- A robot's wrist camera looks past a frame with three bar lights. This part hangs that frame from the wrist plate; nothing else holds it.
- Wrist plate: 6 mm thick, with two 3.4 mm holes 9 mm apart along x. The line midway between them is the datum.
- Light frame: 3 mm thick, its upper face 109 mm below the wrist plate, with the same two holes, countersunk from below.
- Frame and lights weigh about 0.22 kg, with their centre some 40 mm to one side, in y. The wrist turns them every way up.
- Neighbours: a camera bracket 10 mm away in +x, the lens 12 mm away in +y, a sensor plate 21 mm away in −y.
- The lights must not shift between pictures.
- 10 a year.

Very little force acts here. With the wrist level, 2.2 N at the end of 109 mm makes 0.24 N·m, under 1 MPa in a solid bar, and the end moves about 0.01 mm. What sizes the section is the screws.

Two M3 threads 9 mm apart need metal round them. A bar 18 × 10 leaves 3 mm at each end of the row and 3.5 mm beside it. It also clears the camera bracket by 1 mm and the lens by 7. Two screws at each end, not one, keep the frame from turning about the bar, which the offset lights would otherwise do.

So it is flat 6061 bar, sawn to 109 mm and drilled at both ends in one jig, with threads 10 deep. A bent sheet bracket would be lighter than this 53 g, but it would twist more under the side load. A bar needs no bending either, and its two ends are alike, so it cannot be fitted upside down.

The part in CadQuery (millimetres):

```python
"""Light hanger. The z axis is the datum line; z = 0 is the wrist plate's upper face, 6 above the bar's top."""

import cadquery as cq

WRIST_PLATE_T = 6
LIGHT_Z = -115
HANGER_SCREWS = [(4.5, 0), (-4.5, 0)]

bar = (
    cq.Workplane("XY", origin=(0, 0, LIGHT_Z))
    .box(18, 10, -WRIST_PLATE_T - LIGHT_Z, centered=(True, True, False))
    .faces(">Z")
    .workplane()
    .pushPoints(HANGER_SCREWS)
    .hole(3, 10)
    .faces("<Z")
    .workplane()
    .pushPoints(HANGER_SCREWS)
    .hole(3, 10)
)

result = bar
```
